- Holds a vacuum switch upright at the mouth of a robot tool's tube, so that its display can be read.
- Datum: on the tube's floor, under the middle of the switch's back; y to the rear, z up.
- Switch: 30 × 30, centre at z = 30, in front of y = 0. M3 threads in its back at (−10, 20) and (10, 40), as x and z.
- Behind it project a hose port, 10 in diameter and 12 long, at z = 30, and a plug 10 × 6, 8 long, at z = 19. Both stay free.
- Floor: M4 threads at x = ±8, y = 16.
- Seen from the front, nothing shows beside or above the switch.
- Load: a push of 100 N on the switch, to the rear.
- 120 a year.

A push on the switch is the only real load, and a bent steel angle takes it. At the top of the bend, 100 N × 26 mm on a section 30 × 2 mm gives 2,600 / 20 = 130 MPa, and the slot in the upright leaves about 133 beside it. The foot bears the most: the push lifts its front edge, so 100 N × 29 mm reaches the M4 screws, where two holes of 4.5 mm leave 21 mm of the width. That gives 2,900 / 14 = 207 MPa, against 355 for S355. So 2 mm is enough.

The upright is 30 wide and 44 high, which hides it behind the switch. One window, 13.5 wide from z = 13.6 to 37, clears both port and plug, and leaves 8 mm of sheet on each side for the M3 screws. A narrower slot runs on below it.

The foot runs 25 mm to the rear, away from the switch, so a key reaches its two M4 screws from above.

The laser cuts the blank with all its holes, and one bend with a 2 mm inside radius finishes the shape. Corners are rounded by 2 mm, and the part is painted.

The part in CadQuery (millimetres):

```python
"""Switch bracket."""

import cadquery as cq

CLEAR_M3 = 3.4
CLEAR_M4 = 4.5
SWITCH = 30
SWITCH_UP = 30
SWITCH_SCREWS = [(-10, -10), (10, 10)]
BRACKET_T, BRACKET_BEND, BRACKET_H, BRACKET_FOOT, BRACKET_CORNER = 2, 2, 44, 25, 2
BRACKET_WINDOW_W, BRACKET_WINDOW_LOW, BRACKET_WINDOW_TOP, BRACKET_SLOT_W, BRACKET_SLOT_LOW = 13.5, 13.6, 37, 5.2, 6.1
BRACKET_SCREWS = [(-8, 16), (8, 16)]


def bracket_window():
    """The window for the switch's port and plug, with the slot under it."""
    w, s = BRACKET_WINDOW_W / 2, BRACKET_SLOT_W / 2
    right = [(s, BRACKET_SLOT_LOW), (s, BRACKET_WINDOW_LOW), (w, BRACKET_WINDOW_LOW), (w, BRACKET_WINDOW_TOP)]
    neck = cq.selectors.BoxSelector(
        (-s - 0.1, 0, BRACKET_WINDOW_LOW - 0.1), (s + 0.1, BRACKET_T, BRACKET_WINDOW_LOW + 0.1)
    )
    return (
        cq.Workplane("XZ")
        .polyline(right + [(-x, z) for x, z in right[::-1]])
        .close()
        .extrude(-BRACKET_T)
        .edges(neck)
        .fillet(1.5)
        .edges("|Y and (<X or >X)")
        .fillet(2.5)
        .edges("|Y and <Z")
        .fillet(s - 0.1)
    )


t = BRACKET_T
bracket = (
    cq.Workplane("YZ")
    .polyline([(0, 0), (BRACKET_FOOT, 0), (BRACKET_FOOT, t), (t, t), (t, BRACKET_H), (0, BRACKET_H)])
    .close()
    .extrude(SWITCH / 2, both=True)
    .edges("|X and <Y and <Z")
    .fillet(BRACKET_BEND + t)
    .edges(cq.selectors.NearestToPointSelector((0, t, t)))
    .fillet(BRACKET_BEND)
    .edges("(|Y and >Z) or (|Z and >Y)")
    .fillet(BRACKET_CORNER)
)
switch_holes = (
    cq.Workplane("XZ")
    .pushPoints([(x, SWITCH_UP + z) for x, z in SWITCH_SCREWS])
    .circle(CLEAR_M3 / 2)
    .extrude(-t)
)
foot_holes = cq.Workplane("XY").pushPoints(BRACKET_SCREWS).circle(CLEAR_M4 / 2).extrude(t)

result = bracket.cut(bracket_window()).cut(switch_holes).cut(foot_holes)
```
